To make a pool robot nearly weightless and keep it upright in water, each of these must displace at least 80 ml, down to 4 m depth. It hangs below a deck on two round legs, 54 mm apart front to rear, which are 15.3 mm across at the level of the ribs under the deck and narrow by 1° a side downward; the ribs stop it from rising. Below the ribs 46 mm of height is free. Measured from the line through the legs, there are 20.6 mm of room outward and 30 mm inward; along that line, 17 mm behind the rear leg and 25 mm in front of the front one. It is fitted from below before the deck goes in, and must stay on by itself. The yearly need is 120,000.

Closed-cell foam keeps its volume if the skin is scratched, where a hollow float would fill, so I mould a solid block. It measures 40 × 86 × 32 mm with 8 mm corners. Less draft and the two holes it displaces about 95 ml, or 0.9 N of lift, and it keeps at least 0.6 mm from the outer wall. At 4 m the water adds 0.4 bar, under which a very soft foam could shrink by over a quarter, to less than 70 ml. So the foam must be a stiff one: expanded polypropylene of 60 g/l, which crushes only above 2 bar, loses a few per cent there and stays well over 80 ml.

The legs serve as its fixing. Two holes go right through, 14.6 mm across at the top and narrowing by the same 1° as the legs, so the foam is about 0.7 mm tight over its whole height. It is pushed up until it meets the ribs. Its lift then presses it against them, and the grip only has to hold its own small weight out of water. The sides have 1.5° of draft, and two pins in the mould form the holes.

The part in CadQuery (millimetres):

```python
"""Float."""

import cadquery as cq

DRAFT = 1
LEGS = [(x, y) for x in (-74, 74) for y in (72, 126)]
FLOAT = (40, 86, 32)


def rounded(width, length, radius):
    return cq.Sketch().rect(width, length).vertices().fillet(radius)


width, length, height = FLOAT
foam = (
    cq.Workplane("XY")
    .placeSketch(rounded(width, length, 8))
    .extrude(-height, taper=1.5)
    .pushPoints([(0, y - (LEGS[0][1] + LEGS[1][1]) / 2) for x, y in LEGS[:2]])
    .circle(14.6 / 2)
    .cutBlind(-height, taper=DRAFT)
)

result = foam
```
